- The turning body of a 10 kg welding arm; it holds the waist and shoulder drives.
- Datum: waist axis, and the joint face of a pan below. Shoulder axis: 367 mm up, 100 mm forward.
- Waist: bearing cup 140 × 25 mm, from 67 mm up; motor face 105 mm up, 240 mm off axis, pilot 80 mm.
- Shoulder, both sides, from the mid-plane: lower arm's hubs end at 120 mm, its body at 92 mm; bearing cups 140 × 25 mm from 135 mm; gears 285.6 mm across, 156 to 188 mm; gear covers at 190 mm.
- Each gear train has shafts in 54 and 42 mm sleeves: the first 162 mm from the axis, the second 70 mm from the first and 50 mm from the motor's.
- Right cheek: a bearing carrier bolts on at 122 mm, six M8 on a 182 mm circle.
- Peak torque: shoulder drives 2,240 N m each, waist 1,340 N m.
- Oil inside, weld spatter outside. 100 a year.

Three gear rooms, two cheeks and a deck have to hold their bores in line, so I make them one casting instead of bolting housings together. Grey iron suits it: the weight sits near the waist, and it machines well. It is cast on its side round a set of cores.

The shoulder gears have a tip radius of 142.8 mm and turn in rooms of 145 mm. The housing's radius is 160 mm at the cover's joint, which leaves a 15 mm rim for the M6 cover screws and a sealed face.

The cheeks start 98 mm from the middle, 6 mm clear of the arm's body, and step back to 122 mm round its hubs.

Bearing and sleeve seats get a lead-in. Long guide pins at the pan and covers line the parts up before the small bearings enter. The top is cut flat, so that the casting can stand on it in the mill.

The model, in CadQuery:

```python
"""Turret. X runs forward and Y left from the waist axis; Z runs up from the floor, so the pan's joint face is at Z = 598."""

import math
import cadquery as cq


def polar(radius, angle):
    return radius * math.cos(math.radians(angle)), radius * math.sin(math.radians(angle))


def circle_of(count, pitch_d, first=0):
    return [polar(pitch_d / 2, first + 360 * k / count) for k in range(count)]


def corners(x, y, at=(0, 0)):
    return [(at[0] + i * x, at[1] + j * y) for i, j in ((1, 1), (-1, 1), (-1, -1), (1, -1))]


def oblong(width, height, radius=0, at=(0, 0)):
    return [(*p, radius) if radius else p for p in corners(width / 2, height / 2, at)]


def heading(a, b):
    return math.degrees(math.atan2(b[1] - a[1], b[0] - a[0]))


def centres(stage):
    return stage[0] * (stage[1] + stage[2]) / 2


def idler(a, to_a, b, to_b, side):
    """The place of a shaft at given distances from two others."""
    span = math.dist(a, b)
    x, y = polar(to_a, heading(a, b) + side * math.degrees(math.acos((to_a**2 + span**2 - to_b**2) / (2 * to_a * span))))
    return a[0] + x, a[1] + y


def sleeve_at(shaft, mate):
    """The centre of an eccentric sleeve, which lies beside the line from its shaft to the mating gear."""
    x, y = polar(THROW, heading(mate, shaft) + 90)
    return shaft[0] + x, shaft[1] + y


PEDESTAL_H, SHOULDER_H, SHOULDER_X = 350, 615, 100
SHOULDER_Z = PEDESTAL_H + SHOULDER_H
DRAFT = 1
LEAD_IN = 0.8
END_FLOAT = 0.3
THROW, SLEEVES = 0.3, {"NJ204": 54, "NJ202": 42, "6000": 32}  # eccentric sleeves round the bearings of intermediate shafts
MOTOR_SLIDE = 0.5  # room round a motor's pilot, in which its pinion is pushed into mesh
CORD_ROOM = (3.6, 1.95)
PITCH = {3: 0.5, 4: 0.7, 5: 0.8, 6: 1, 8: 1.25, 10: 1.5, 12: 1.75, 16: 2}
CLEARANCE = {3: 3.4, 4: 4.5, 5: 5.5, 6: 6.6, 8: 9, 10: 11, 12: 13, 16: 18.5}
GUIDE_PIN = (8, 30, 10)
ZERO_PIN = 6
PLUG_D = 10
BEARINGS = {  # ISO 15 and ISO 355: bore, outside, width, grams
    "32920": (100, 140, 25, 1150), "32918": (90, 125, 23, 830), "32916": (80, 110, 20, 550), "32006": (30, 55, 17, 170),
    "30202": (15, 35, 11.75, 55), "NJ204": (20, 47, 14, 110), "NJ202": (15, 35, 11, 47), "NKI100": (100, 130, 30, 1000),
    "WS22205": (25, 52, 23, 210), "2208": (40, 80, 23, 510), "61830": (150, 190, 20, 1200), "61809": (45, 58, 7, 40),
    "61807": (35, 47, 7, 30), "61906": (30, 47, 9, 50), "6002": (15, 32, 9, 30), "6000": (10, 26, 8, 19), "6800": (10, 19, 5, 5),
}
STUD_BUFFER = (25, 10, 6, 8)  # diameter, height, thread, its length
MOTOR_STAGE, MIDDLE_STAGE, OUTPUT_STAGE = (1, 20, 80), (2, 13, 57), (3, 14, 94)  # module, pinion, wheel
MOTOR_AT, SLOW_AT = (240, 0), polar(centres(OUTPUT_STAGE), -12.5)
FAST_AT = idler(SLOW_AT, centres(MIDDLE_STAGE), MOTOR_AT, centres(MOTOR_STAGE), 1)
SHAFTS = {"Slow": ("NJ204", SLOW_AT, (0, 0)), "Fast": ("NJ202", FAST_AT, SLOW_AT)}  # bearings, place, and the place of the wheel that it drives
CASE_FACE = 122
CASE_FLOOR = 132
CASE_SPLIT = 190
MOTOR_FACE = 230
INNER_BEARING, OUTER_BEARING, WHEEL_END, WHEEL_ROOM = 135, 192, 217, 145
TURRET_PLAN = [(141, 165), (-1, 165, 10), (-72, 222), (-221, 222), (-240, 205), (-244, 0), (-242, -18), (-103, -165), (141, -165), (183, 0, 650)]
WAIST_ROOM = [(118, 138, 15), (-4, 138, 15), (-76, 198, 15), (-212, 198, 15), (-198, -20, 15), (-90, -138, 15), (118, -138, 15)]
PAN_FACE = 598
DECK_Z = 703
LEDGE_Z = 903
CHEEK_IN = 98
CHEEK_OUT = 166
DECK_PAD = 2
HOUSING_R, HOUSING_END_R, SHOULDER_TRAIN, WAIST_TRAIN = 160, 90, 25, 137.5
WAIST_Z = DECK_Z - MOTOR_FACE
TURRET_TOP, LUG, LUG_EYE, LUG_Y = 1123, [(100, 1124), (-68, 1124, 32), (-56, 995), (40, 1050)], (-30, 1086), (169, 189)
PAN_SCREWS = [(128, 150), (145, 75), (145, -75), (128, -150), (60, -153), (-85, -152), (-175, -70), (-226, 60), (-226, 196),
              (-150, 210), (-74, 210), (60, 153)]
PAN_DOWELS = [(95, -152), (-226, 125)]
COVER_SCREWS = [*(polar(152, a) for a in range(75, 286, 30)), (140, 115), (140, -115), (258, 79), (258, -79), (315, 30), (315, -30)]
COVER_DOWELS = [(-152.5, 0), (220, -90)]
LID_SCREWS = circle_of(4, 156, 45)
CABLE_HOLE = (125, 732)
WAIST_PLUG = (-125, -55)
CABLE_SLEEVE = (19, 25)
LEVEL_PLUG = cq.Plane((-130, -136.5, 676), (0, 0, 1), (*polar(1, heading(*TURRET_PLAN[6:8]) - 90), 0))  # the oil stands in the upper bearing, 18.5 mm below the open top of the waist gear's hub, down which the cable runs
SHOULDER_BUFFERS = corners(134, 110.5, (SHOULDER_X, 0))
SHOULDER_ZERO = (126, 108)
CARRIER_SCREWS = circle_of(6, 182, 30)
SHOULDER_MOTOR = (100, 26, 185, 80, 58)
MOTOR_SCREWS = corners(42.5, 42.5)
CHEEK_R = 125
ORIGIN = [(0, 0)]
PLAN = cq.Plane.named("XY")
SIDE = cq.Plane.named("XZ")  # points are (x, z), levels run to the right


def outline(points):
    """A sketch through (x, y) corners; a third number rounds the corner."""
    runs = []
    for before, here, after in zip([points[-1], *points], points, [*points[1:], points[0]]):
        corner = cq.Vector(*here[:2])
        if len(here) == 2:
            runs.append([corner])
            continue
        a, b = ((cq.Vector(*p[:2]) - corner).normalized() for p in (before, after))
        half = math.acos(a.dot(b)) / 2
        leg, crown = here[2] / math.tan(half), here[2] / math.sin(half) - here[2]
        runs.append([corner + a * leg, corner + (a + b).normalized() * crown, corner + b * leg])
    return joined(runs)


def joined(runs):
    """A sketch of corners (one point) and arcs (three points), joined by straight lines."""
    start = runs[0][-1]
    sketch = cq.Workplane("XY").moveTo(start.x, start.y)
    for run in [*runs[1:], runs[0]]:
        sketch = sketch.lineTo(run[0].x, run[0].y)
        if len(run) == 3:
            sketch = sketch.threePointArc(run[1], run[2])
    return sketch.close()


def belt(*circles):
    """The sketch that a belt encloses round (x, y, radius) circles, listed anticlockwise."""
    leaves = [heading(a, b) - math.degrees(math.acos((a[2] - b[2]) / math.dist(a[:2], b[:2]))) for a, b in zip(circles, [*circles[1:], circles[0]])]
    return joined([[cq.Vector(x, y) + cq.Vector(*polar(r, on + (off - on) % 360 * f)) for f in (0, 0.5, 1)]
                   for (x, y, r), on, off in zip(circles, [leaves[-1], *leaves], leaves)])


def pad(shape, start, end, on=PLAN, taper=0):
    """Extrudes a sketch or outline between two levels; with a taper it narrows toward the end."""
    sketch = shape if isinstance(shape, cq.Workplane) else outline(shape)
    prism = sketch.extrude(end - start, taper=taper).val()
    return cq.Workplane(obj=prism.moved(on.location * cq.Location((0, 0, start))))


def spun(profile, at=ORIGIN, on=PLAN):
    """Revolves a (radius, level) profile about the normal at each place."""
    solid = cq.Workplane("XZ").polyline(profile).close().revolve(360, (0, 0), (0, 1)).val()
    return cq.Workplane("XY").add([solid.moved(on.location * cq.Location((x, y, 0))) for x, y in at])


def boss(d, start, end, at=ORIGIN, on=PLAN, taper=0):
    return spun([(0, start), (d / 2, start), (d / 2 - abs(end - start) * math.tan(math.radians(taper)), end), (0, end)], at, on)


def tapped(d, start, end, at=ORIGIN, on=PLAN):
    """Blind threads, with the core hole and the drill's point beyond them."""
    way, core = math.copysign(1, end - start), (d - PITCH[d]) / 2
    floor = end + way * 2.5 * PITCH[d]
    return spun([(0, start), (d / 2, start), (d / 2, end), (core, end), (core, floor), (0, floor + way * core * math.tan(math.radians(20)))], at, on)


def dowel_holes(face, way, at, on=PLAN, pin=GUIDE_PIN):
    """Reamed holes for a dowel's part on one side of a joint, with the drill's run-out beyond them."""
    end, r = face + pin[1] * (way > 0) - pin[2], pin[0] / 2
    return spun([(0, face), (r, face), (r, end), (r - 0.1, end), (r - 0.1, end + way), (0, end + way * (1 + 0.35 * r))], at, on)


def drilled(d, depth, on):
    """A hole that is drilled against a plane's normal, with the drill's point beyond its depth."""
    return spun([(0, 2), (d / 2, 2), (d / 2, -depth), (0, -depth - 0.3 * d)], ORIGIN, on)


def fit_bore(d, mouth, end, at=ORIGIN, on=PLAN):
    """The seat of a bearing, sleeve or seal, with a lead-in at its mouth."""
    lead = math.copysign(LEAD_IN, end - mouth)
    return spun([(0, mouth), (d / 2 + LEAD_IN, mouth), (d / 2, mouth + lead), (d / 2, end), (0, end)], at, on)


def seat(code, face, way, shaft, mate, on=PLAN, play=0):
    """A blind seat for a bearing in its eccentric sleeve, relieved so that only the outer ring bears on its floor."""
    _, d, width, _ = BEARINGS[code]
    at = [sleeve_at(shaft, mate)]
    return (
        fit_bore(SLEEVES[code], face, face + way * (width + play), at, on)
        .union(boss(d - 6, face, face + way * (width + play + 1), at, on))
    )


def cord_recess(pilot, face, way, at=ORIGIN, on=PLAN):
    """The room of the O-ring round a motor's pilot."""
    return boss(pilot + 2 * CORD_ROOM[0], face, face + way * CORD_ROOM[1], at, on)


WAIST_CASE = cq.Plane((0, 0, WAIST_Z), (*polar(1, WAIST_TRAIN), 0), (0, 0, 1))
TRAIN_X, TRAIN_Z = polar(1, 270 - SHOULDER_TRAIN)
LEFT_CASE, RIGHT_CASE = (cq.Plane((SHOULDER_X, 0, SHOULDER_Z), (TRAIN_X, 0, TRAIN_Z), (0, s, 0)) for s in (1, -1))
UPRIGHT = cq.Plane((SHOULDER_X, 0, SHOULDER_Z), (0, 0, 1), (0, 1, 0))  # the lower arm at zero
ARM_ZERO = cq.Plane((*polar(CHEEK_R, SHOULDER_ZERO[0]), SHOULDER_ZERO[1]), (0, 0, 1), (*polar(1, SHOULDER_ZERO[0]), 0))
CHEEK_ZERO = cq.Plane(UPRIGHT.location * ARM_ZERO.location * cq.Location((0, 0, 40)))


def pear(grown=0):
    return belt((0, 0, HOUSING_R + grown), (*MOTOR_AT, HOUSING_END_R + grown))


def shaft_seats(face, way, on=PLAN):
    slow, fast = (seat(code, face, way, shaft, mate, on, END_FLOAT * (way > 0)) for code, shaft, mate in SHAFTS.values())
    return slow.union(fast)


def shoulder_housing():
    """The left gear housing on its cheek, still solid."""
    motor = LEFT_CASE.toWorldCoords(MOTOR_AT)
    above_ledge = cq.Workplane("XY", origin=(SHOULDER_X, 0, LEDGE_Z)).box(600, 600, 400, centered=(True, True, False))
    above_top = cq.Workplane("XY", origin=(SHOULDER_X, 0, TURRET_TOP)).box(600, 600, 100, centered=(True, True, False))
    relief = (
        spun([(0, 90), (200, 90), (200, 157), (163, 157), (128, CASE_FACE), (0, CASE_FACE)], on=LEFT_CASE)
        .intersect(above_ledge)
        .union(boss(2 * CHEEK_R + 12, 90, CASE_FACE, on=LEFT_CASE))
    )
    cheek = belt((SHOULDER_X, SHOULDER_Z, HOUSING_R - 1), (motor.x, motor.z, 80), (131, 650, 10))
    return (
        pad(pear(1.6), CHEEK_IN, CASE_SPLIT, LEFT_CASE, DRAFT)
        .union(pad(cheek, -CHEEK_IN, -CHEEK_OUT, SIDE, DRAFT))
        .union(pad(LUG, -LUG_Y[0], -LUG_Y[1], SIDE, 2))
        .cut(boss(36, -LUG_Y[1], -LUG_Y[0], [LUG_EYE], SIDE, 3))
        .cut(relief)
        .cut(above_top)  # a flat that the casting stands on in the mill
    )


def turret_casting():
    gear_room = (
        spun([(0, CASE_FLOOR), (123, CASE_FLOOR), (123, 143), (134, 143), (134, 153), (WHEEL_ROOM, 153), (WHEEL_ROOM, CASE_SPLIT), (0, CASE_SPLIT)])
        .union(pad([(100, -54), (120, -97, 20), (190, -97, 40), (277, -28, 30), (277, 30, 30), (205, 84, 40), (119, 94, 20), (100, 54)], CASE_FLOOR, CASE_SPLIT))
        .cut(boss(162, CASE_FLOOR, 160))
        .union(boss(114, CHEEK_IN, 161))
    )
    waist_room = (
        pad(WAIST_ROOM, PAN_FACE, WAIST_Z + CASE_SPLIT)
        .union(boss(2 * WHEEL_ROOM + 2, PAN_FACE, WAIST_Z + CASE_SPLIT))
        .union(pad([(116, 130, 15), (-72, 130, 15), (-140, 10, 15), (-140, -70, 15), (-86, -130, 15), (116, -130, 15)], PAN_FACE, DECK_Z - 10))
        .cut(boss(170, WAIST_Z + OUTER_BEARING, DECK_Z))
        .cut(boss(70, CASE_SPLIT, MOTOR_FACE, [SLOW_AT], WAIST_CASE))
        .union(boss(122, PAN_FACE, DECK_Z))
    )
    piece = (
        pad(TURRET_PLAN, PAN_FACE, DECK_Z - DECK_PAD)
        .union(boss(174, DECK_Z - DECK_PAD, DECK_Z))
        .union(pad(oblong(106, 106, 8, polar(MOTOR_AT[0], WAIST_TRAIN)), DECK_Z - DECK_PAD, DECK_Z))
        .cut(pad([(-250, 636), (-165, DECK_Z), (-250, DECK_Z)], -113, 200, SIDE))  # clears the rod that moves the upper arm, when the lower arm leans right back
    )
    for side in (1, -1):
        piece = (
            piece
            .union(pad([(140, 644), (192, 762), (178, 762), (140, 690)], 0, side * (CHEEK_IN + 2), SIDE, DRAFT))
            .union(pad([(-256, PAN_FACE + 1), (-215, PAN_FACE + 1), (-215, 625), (-256, 625)], 0, side * 32, SIDE, DRAFT))
        )
    housing = shoulder_housing()
    return (
        piece
        .union(pad(oblong(52, 22, 0, (8, PAN_FACE + 12)), -160, -194, SIDE, 1.5))  # the seat of a levelling gauge
        .union(housing)
        .union(housing.mirror("XZ"))
        .cut(pad(pear(3), CASE_SPLIT, MOTOR_FACE, LEFT_CASE))
        .cut(cq.Workplane(obj=gear_room.val().moved(LEFT_CASE.location)))
        .cut(cq.Workplane(obj=gear_room.val().moved(RIGHT_CASE.location)))
        .cut(waist_room)
    )


def motor_seat(on=PLAN, turn=0):
    """The pilot, shaft hole and four threads of a main motor."""
    seat_plane = cq.Plane(on.location * cq.Location((*MOTOR_AT, 0)) * cq.Location((0, 0, 0), (0, 0, 1), turn))
    return (
        boss(32, CASE_SPLIT, MOTOR_FACE, on=seat_plane)
        .union(boss(SHOULDER_MOTOR[3] + MOTOR_SLIDE, MOTOR_FACE - 4, MOTOR_FACE, on=seat_plane))
        .union(cord_recess(SHOULDER_MOTOR[3], MOTOR_FACE, -1, on=seat_plane))
        .union(tapped(8, MOTOR_FACE, MOTOR_FACE - 18, MOTOR_SCREWS, seat_plane))
    )


piece = turret_casting()
for case in (LEFT_CASE, RIGHT_CASE):
    piece = (
        piece
        .cut(fit_bore(120, INNER_BEARING - 2, CASE_FACE, on=case))
        .cut(boss(128, INNER_BEARING - 2, 160, on=case))
        .cut(fit_bore(140, 160, INNER_BEARING, on=case))
        .cut(shaft_seats(CASE_FLOOR, -1, case))
        .cut(tapped(6, CASE_SPLIT, CASE_SPLIT - 13, COVER_SCREWS, case))
        .cut(dowel_holes(CASE_SPLIT, -1, COVER_DOWELS, case))
    )
piece = (
    piece
    .cut(boss(16, CASE_FLOOR, CASE_FLOOR - 1, CARRIER_SCREWS, RIGHT_CASE))
    .cut(boss(CLEARANCE[8], CASE_FLOOR, CASE_FACE, CARRIER_SCREWS, RIGHT_CASE))
    .cut(fit_bore(140, WAIST_Z + OUTER_BEARING, WAIST_Z + WHEEL_END))
    .cut(boss(128, WAIST_Z + OUTER_BEARING, DECK_Z))
    .cut(shaft_seats(CASE_SPLIT, 1, WAIST_CASE))
    .cut(motor_seat(WAIST_CASE, -WAIST_TRAIN))
    .cut(tapped(8, PAN_FACE, PAN_FACE + 17, PAN_SCREWS))
    .cut(dowel_holes(PAN_FACE, 1, PAN_DOWELS))
    .cut(tapped(6, DECK_Z, DECK_Z - 13, LID_SCREWS))
    .cut(boss(PLUG_D, DECK_Z - 10, DECK_Z, [WAIST_PLUG]))
    .cut(boss(PLUG_D, 1, -10, on=LEVEL_PLUG))
    .cut(drilled(PLUG_D - 1, 42, LEVEL_PLUG))
    .cut(tapped(STUD_BUFFER[2], LEDGE_Z, LEDGE_Z - 10, SHOULDER_BUFFERS))
    .cut(drilled(ZERO_PIN, 36, CHEEK_ZERO))
)
for side in (1, -1):
    piece = piece.cut(boss(CABLE_SLEEVE[0] if False else CABLE_SLEEVE[1], side * CHEEK_IN, side * CHEEK_OUT, [CABLE_HOLE], SIDE))

result = piece
```
